- Stands between two columns of loose shelves in a desktop paper organizer and carries the shelf ends on both sides.
- Datum: mid-height and mid-depth of the divider.
- Top and bottom panels are 381 mm apart and 294 mm deep. Each has two holes for glued 6 x 30 mm dowels, 12 mm deep, 123 mm in front of and behind the datum.
- Shelf pins enter both faces at the same places: five levels 63.5 mm apart, centred on the datum, in rows at 0 and ±128 mm of depth. The middle row is 0.375 mm higher. Pin shanks are 4.95 mm across and 7.6 mm long, up to a collar 0.8 mm thick. Fingers push them in and draw them out.
- Uprights are 244.75 mm apart, centre to centre. A 226 mm shelf must pass between the collars.
- Each pin carries up to 20 N; all shelves together put 335 N on the divider.
- A thin back is nailed to the rear edge, and a 1 mm band covers the front.
- 60,000 a year, for dry rooms.

Two pins meet at every hole, and that sets the thickness. Their shanks take 2 x 7.6 = 15.2 mm, while the shelf and two collars leave at most 244.75 - 227.6 = 17.15 mm. Stock 16 mm MDF, faced with oak print, fits between.

The 15 pin holes go right through. Blind holes from both faces would leave a web under 1 mm, and through holes need boring from one face only. At 5 mm they give the pins 0.05 mm of play, so fingers can move them.

The board is sawn, then sized to 381 x 294 mm and bored on a router. A jig bores two 6 mm dowel holes in each end, 20 mm deep, which with the panel's 12 mm leaves 2 mm for glue. They end more than 40 mm from the nearest pin hole.

The raised middle row gives the divider a right way up, so its top end needs a label.

The model, in FreeCAD:

```python
"""Divider. Through holes take a pin from each face.

It lies flat about the datum, its labelled top end toward +x and its front edge toward -y.
"""

import FreeCAD as App
import Part
from FreeCAD import Vector

DEPTH = 298
HEIGHT = 413
BOARD = 16
LEVELS = 5
SHELF_PITCH = 63.5
BAND_T = 1
BACK_T = 3
DOWEL_D = 6
END_HOLE_DEPTH = 20
SIDE_DOWELS = 3
DOWEL_SETBACK = 25
PIN_HOLE_D = 5
PIN_ROWS = 3
ROW_SETBACK = 20
SHELF_T = 4
CHANNEL_WALL, CHANNEL_MOUTH = 1, 3.5  # channel on the shelf's front edge, before the shelf spreads its mouth


def spaced(count, pitch):
    """Evenly spaced places, centred on zero."""
    return [(i - (count - 1) / 2) * pitch for i in range(count)]


PANEL_D = DEPTH - BACK_T - BAND_T
UPRIGHT_H = HEIGHT - 2 * BOARD
SADDLE_DROP = CHANNEL_MOUTH / 2 + CHANNEL_WALL - SHELF_T / 2  # from the shelf's underside down to where its channel rests on the front pins
FRONT_Y = -PANEL_D / 2 - BAND_T
ROW_Y, PIN_LEVELS = spaced(PIN_ROWS, -FRONT_Y - ROW_SETBACK), spaced(LEVELS, SHELF_PITCH)
SIDE_DOWEL_Y = spaced(SIDE_DOWELS, -FRONT_Y - DOWEL_SETBACK)
DIVIDER_DOWEL_Y = [SIDE_DOWEL_Y[0], SIDE_DOWEL_Y[-1]]
SHELF_SLOPE = SADDLE_DROP / (ROW_Y[-1] - ROW_Y[0])
ROW_RISE = [0] + [SHELF_SLOPE * (ROW_Y[-1] - y) for y in ROW_Y[1:]]
PIN_HOLES = [(level + rise, y) for y, rise in zip(ROW_Y, ROW_RISE) for level in PIN_LEVELS]

panel = Part.makeBox(UPRIGHT_H, PANEL_D, BOARD, Vector(-UPRIGHT_H / 2, -PANEL_D / 2, -BOARD / 2))
holes = [Part.makeCylinder(PIN_HOLE_D / 2, BOARD, Vector(x, y, -BOARD / 2)) for x, y in PIN_HOLES]
for end in (1, -1):
    for y in DIVIDER_DOWEL_Y:
        holes.append(
            Part.makeCylinder(DOWEL_D / 2, END_HOLE_DEPTH, Vector(end * UPRIGHT_H / 2, y, 0), Vector(-end, 0, 0))
        )

result = panel.cut(holes)
Part.show(result)
```
